- Purpose: clamp a pair of thrust bearings in their block, so that a drive screw has no end float under 500 N either way.
- Datum: the block's end face, Ø34, with four M2.5 threads on a Ø28 circle at 45° to x.
- The bearings' outer rings, Ø17, stand 1.8 mm out of the block, or 1.3 mm with the narrowest pair. All the clamping must go to them.
- The inner rings, Ø10.5, and a Ø9 collar on the screw turn in the middle.
- A sliding piston, Ø22 with a Ø10.5 hole, must be stopped at z = 4.8 by this part.
- A step in the surrounding barrel leaves room up to z = 7.8, screw heads included.
- A circuit board passes at x = 12.55 and beyond.
- Greased, indoors. Yearly need: 120.

The cap must press on the rings and never on the block. Its recess is Ø17.06 and 1 mm deep, so with the rings 1.8 mm out it stands 0.8 mm off the block. With the narrowest pair 0.3 mm is still left.

Four M2.5 screws at 0.15 N m clamp with about 0.15 / (0.2 × 0.0025) × 4 = 1,200 N, well over the 500 N pull. The Ø13.5 hole clears the turning parts and leaves 84 mm² on the outer ring, or 14 MPa.

The roof over the recess is 3 mm thick and has to bridge from the screws to the rings. I turn it from stainless 303, nearly three times as stiff as aluminium and a harder face for the piston to stop on. Total thickness is 4 mm, which puts that face at z = 4.8.

One side is cut flat at x = 12.3. The circuit board passes with 0.25 mm to spare.

The part in CadQuery (millimetres):

```python
"""Bearing cap. The block's end face, from which the brief measures z, lies at z = 116.7 here."""

import cadquery as cq

BEARING = (6, 17, 6)
BEARING_Z = 106.5
COLLAR_Z = BEARING_Z + 2 * BEARING[2]
BLOCK_NOSE_D = 34
LOCK_RECESS = 1
LOCK_ROOF = 3
LOCK_HOLE_D = 13.5
LOCK_M = 2.5
LOCK_PCD = 28
LOCK_Z, LOCK_FLAT_X = (COLLAR_Z - LOCK_RECESS, COLLAR_Z + LOCK_ROOF), 12.3
CLEAR = {2.5: 2.9, 3: 3.4, 4: 4.5, 5: 5.5, 6: 6.6}


def turned(points):
    """Revolves an outline of (radius, z) about z."""
    return cq.Workplane("XZ").polyline(points).close().revolve(360, (0, 0, 0), (0, 1, 0))


(low, high), r, recess = LOCK_Z, BLOCK_NOSE_D / 2, BEARING[1] / 2 + 0.03
cap = turned([(recess + 0.3, low), (r - 0.4, low), (r, low + 0.4), (r, high - 0.4), (r - 0.4, high), (LOCK_HOLE_D / 2, high), (LOCK_HOLE_D / 2, COLLAR_Z), (recess, COLLAR_Z), (recess, low + 0.3)])
cap = cap.cut(cq.Workplane("YZ", origin=(LOCK_FLAT_X, 0, COLLAR_Z)).rect(3 * r, 3 * r).extrude(r))  # the limit board passes here
cap = (
    cap.copyWorkplane(cq.Workplane("XY", origin=(0, 0, high)))
    .polarArray(LOCK_PCD / 2, 45, 360, 4)
    .hole(CLEAR[LOCK_M])
)

result = cap
```
